Output ring of a planetary stage in a bicycle hub; two per hub, so 100,000 a year. It runs in grease.

Measure from the underside of the planets' larger wheels, which sweep out to radius 34.4, downward. Three 14-tooth pinions (module 0.8, 20 degrees, shift +0.3, orbit radius 24) reach down to 9.3 and drive the ring with 526 N each. The carrier disc, 61.6 mm across, fills 9.5 to 17.5.

Three sprung pawls in the carrier, from 9.6 to 15.6, must also drive the ring one way and be overrun the other. Their noses swing out to radius 32.4 and fold inside 31. Together they pass 60 N m.

A 4 mm output plate, from 17.8 to 21.8, takes the torque away and must slide in from below. The next stage starts at 22. The shell's bore is 70.6 mm. The carrier goes in from below at assembly, pawls sprung out.

Teeth, ratchet and output coupling in one ring suit pressing: sintered steel, hardened. At this volume the tools pay, and nothing is cut afterwards.

The ring is 69.8 mm across and 21.4 mm long. The upper 9.1 mm carries 74 internal teeth. Below them, one set of 30 notches is both ratchet and spline, so the pawls and the output plate share it. The tooth roots lie at radius 30.8 and the notched bore starts at 31, so each level opens towards its own end and the punches can form both. The step between them rests over the carrier.

Thirty divides by three, so all pawls catch together, each with 20 N m/31.7 mm = 630 N. The notch flanks are steep, 5 degrees off parallel, so the pawls do not slip out. Behind the notches 2.5 mm of wall remains. A cone 1.5 mm deep at the lower mouth folds the pawls as the ring goes on, and guides the plate in.

The model, in CadQuery:

```python
"""Ring gear. z points up, and z = 0 lies 7.2 mm above the underside of the planets' larger wheels."""

from math import acos, cos, degrees, pi, radians, sin, tan
import cadquery as cq

END_PLAY = 0.2
MODULE, PRESSURE_ANGLE, SHIFT, BACKLASH = 0.8, 20, 0.3, 0.06
RING = 74
WHEEL_W = 7
PINION_W = 16.3
RING_R, RING_LEAD_W, RING_LEAD_H = 34.9, 2.2, 1.5  # its lead-in folds the drive pawls and finds the coupling plate
SPLINES = 30
SPLINE_R = 31
SPLINE_DEPTH = 1.4
SPLINE_W = 2.6
SPLINE_FLANK = 5
PLATE_T = 4
CARRIER_T = 8
GAP = PINION_W + 2 * END_PLAY  # from z = 0 down to the carrier
STAGE_L = GAP + CARRIER_T + 0.3 + PLATE_T
MESH_Z = -WHEEL_W - 2 * END_PLAY  # upper face of the ring gear


def polar(r, angle):
    return r * cos(radians(angle)), r * sin(radians(angle))


RING_END_Z, RING_STEP_Z = END_PLAY - STAGE_L, END_PLAY - GAP


def gear(teeth, shift=0, thinned=BACKLASH, tip=1, root=1.25, rounding=0.35, module=MODULE, phase=0):
    """Involute teeth, the first on +x; tip, root and rounding are in modules, phase in teeth."""
    pressure, pitch_r = radians(PRESSURE_ANGLE), module * teeth / 2
    base, top, bottom = pitch_r * cos(pressure), pitch_r + module * (shift + tip), pitch_r + module * (shift - root)
    foot = max(base, bottom + rounding * module)
    middle = 0.6 * foot + 0.4 * top

    def flank(tooth, side, r):
        roll = acos(base / r)
        half = (pi / 2 + 2 * shift * tan(pressure) - thinned / module) / teeth + tan(pressure) - pressure - tan(roll) + roll
        return polar(r, 360 * (tooth + phase) / teeth + side * degrees(half))

    outline = cq.Workplane("XY").moveTo(*flank(0, -1, foot))
    for k in range(teeth):
        outline = (
            outline
            .threePointArc(flank(k, -1, middle), flank(k, -1, top))
            .lineTo(*flank(k, 1, top))
            .threePointArc(flank(k, 1, middle), flank(k, 1, foot))
            .threePointArc(polar(bottom, 360 * (k + phase + 0.5) / teeth), flank((k + 1) % teeth, -1, foot))
        )
    return outline.close()


def ring_teeth():
    return gear(RING, SHIFT, thinned=-BACKLASH, tip=1.25, root=1, rounding=0, phase=0.5)


def spline(length):
    """The ring gear's spline, whose steep flanks are also the drive pawls' ratchet."""
    root, half, run_in = SPLINE_R + SPLINE_DEPTH, SPLINE_W / 2, 2 * SPLINE_DEPTH
    spread = half + run_in * tan(radians(SPLINE_FLANK))
    groove = (
        cq.Workplane("XY")
        .polyline([(root - run_in, -spread), (root, -half), (root, half), (root - run_in, spread)])
        .close()
        .extrude(length)
        .val()
    )
    grooves = cq.Workplane("XY").polarArray(0, 0, 360, SPLINES).eachpoint(lambda loc: groove.moved(loc), True)
    return cq.Workplane("XY").circle(SPLINE_R).extrude(length).union(grooves)


ring = (
    cq.Workplane("XZ")
    .polyline([(0, MESH_Z), (RING_R, MESH_Z), (RING_R, RING_END_Z), (SPLINE_R + RING_LEAD_W, RING_END_Z),
               (SPLINE_R, RING_END_Z + RING_LEAD_H), (0, RING_END_Z + RING_LEAD_H)])
    .close()
    .revolve(360, (0, 0, 0), (0, 1, 0))
    .cut(ring_teeth().extrude(MESH_Z - RING_STEP_Z).translate((0, 0, RING_STEP_Z)))
    .cut(spline(RING_STEP_Z - RING_END_Z).translate((0, 0, RING_END_Z)))
)

result = ring
```
